At the front end of its stroke a hydraulic piston has to be braked over the last 30 mm. This part does it by entering a bush and throttling the oil that leaves.

- It sits on a 19.96 mm rod, between the piston's face and the rod's 28 mm shoulder, which are 30 mm apart. It is clamped there with 40 kN.
- The bush has a bore of 29 mm and can float sideways to centre itself.
- The oil's way out must shrink over the whole 30 mm, from the shoulder's end to the piston's end, and never close fully.
- The pressure should stay within 500 bar when a leg runs away at full supply pressure.
- It enters the bush at up to 550 mm/s, a little off centre.

Six cylinders to a platform make 120 a year.

A plain ring of C45, 30 mm long with a 20 mm bore, fills the space. It is turned from bar, parted off and faced.

Its outside is 28.94 mm, which leaves 0.03 mm all round to the bush. So little oil passes there that a groove can set the braking. The groove is 2 mm wide and milled along the ring. Its floor slopes, so its depth falls from 1 mm at the tip to 0.05 mm at the piston, and the way out from 2 to 0.1 mm². A constant groove would brake hard at first and hardly at all once the piston has slowed.

The last 2 mm of the tip taper to 27.9 mm, level with the rod. This finds the floating bush and pushes it into line.

The tip's face is also the smaller clamping face. Outside its bore chamfer 244 mm² remain, so 40 kN gives 164 MPa, which C45 bears without hardening.

CAD program (CadQuery, mm):

```python
"""Cushion sleeve."""

import cadquery as cq

LEAD = 0.8  # lead-in chamfer of bores, pins and spigots
ROD_D = 28
PISTON_BORE = 20
CUSHION_L = 30
CUSHION_D = 29
CUSHION_PLAY = 0.06
METER_W = 2
SLEEVE_METER = 1
METER_END = 0.05
CUSHION_ENTRY = 2


def half_section(points):
    """The sketch of a turned piece, from (diameter, z) corners."""
    return cq.Workplane("XZ").polyline([(d / 2, z) for d, z in points]).close()


SPEAR_D = CUSHION_D - CUSHION_PLAY
SLEEVE_SECTION = [
    (PISTON_BORE, 0),
    (SPEAR_D, 0),
    (SPEAR_D, CUSHION_L - CUSHION_ENTRY),
    (ROD_D - 0.1, CUSHION_L),
    (PISTON_BORE + 2 * LEAD, CUSHION_L),
    (PISTON_BORE, CUSHION_L - LEAD),
]


def meter_line(tip_z, tip_depth):
    """The floor of a spear's groove, from its tip to the piston."""
    return (SPEAR_D / 2 - tip_depth, tip_z), (SPEAR_D / 2 - METER_END, CUSHION_L - tip_z)


def meter_groove(tip, end):
    return (
        cq.Workplane("XZ")
        .polyline([tip, (CUSHION_D, tip[1]), (CUSHION_D, end[1]), end])
        .close()
        .extrude(METER_W / 2, both=True)
    )


SLEEVE_GROOVE = meter_line(CUSHION_L, SLEEVE_METER)

sleeve = (
    half_section(SLEEVE_SECTION)
    .revolve(360, (0, 0, 0), (0, 1, 0))
    .cut(meter_groove(*SLEEVE_GROOVE))
)

result = sleeve
```
